- Seals the lid of a motor's terminal box against hose water and oil.
- Datum: on the box's flat sealing face, midway across it and about 1 mm short of the middle of its length; s along it, y across.
- The face runs from s = -45 to 47.5 and is 70 wide. The opening in it runs from about -38 to 42 and is about 60 wide.
- Two M3 screws at s = 2.5, y = ±31.3. The face widens inward there to y = ±26.4.
- Stops on the lid, 5.4 mm across, surround the screws and hold the lid 1 mm off the face.
- The lid's hollow is 50 wide.
- The screws are small, so closing must take little force.
- The lid is opened for service. 3,000 a year.

Two M3 screws can't squeeze solid rubber round a rim this long, so I use soft closed-cell foam. It is 1.5 mm thick and the stops bring it to 1 mm, a third less, however hard the screws are turned.

The outside is 90.6 x 69 mm, just within the face. The 76 x 50 mm opening matches the lid's hollow across its width, and the foam overlaps the box's rim all round.

At each screw a notch 5.6 mm wide, open to the outside, goes round the stop. The foam passes inside the screw, so water that follows the thread stays outside the seal. Only about 2 mm of foam is backed by the face there, the narrowest part of the seal and the first place to look for a leak.

A flat shape like this is cut in one stroke with a steel-rule die.

The part in CadQuery (millimetres):

```python
"""Lid gasket."""

import math
import cadquery as cq

GASKET = 1.5
BOX = 70
SPLIT_END = 47.5
LID_SCREW_S = 2.5
LID_SCREW_Y = 31.3
HOOD_W = 55
HOOD_WALL = 2.5
LID_STOP_D = 5.4
LID_SCREWS = [(LID_SCREW_S, side * LID_SCREW_Y) for side in (-1, 1)]

opening = (
    cq.Workplane("XY", origin=(-0.5, 0, 0))
    .rect(2 * SPLIT_END - 19, HOOD_W - 2 * HOOD_WALL)
    .extrude(GASKET)
    .edges("|Z")
    .fillet(3)
)

screw_slots = (
    cq.Workplane("XY")
    .pushPoints([(s, y + math.copysign(2, y)) for s, y in LID_SCREWS])
    .slot2D(4 + LID_STOP_D + 0.2, LID_STOP_D + 0.2, angle=90)
    .extrude(GASKET)
)

gasket = (
    cq.Workplane("XY", origin=(1.3, 0, 0))
    .rect(2 * SPLIT_END - 4.4, BOX - 1)
    .extrude(GASKET)
    .edges("|Z")
    .fillet(2)
    .cut(opening)
    .cut(screw_slots)
)

result = gasket
```
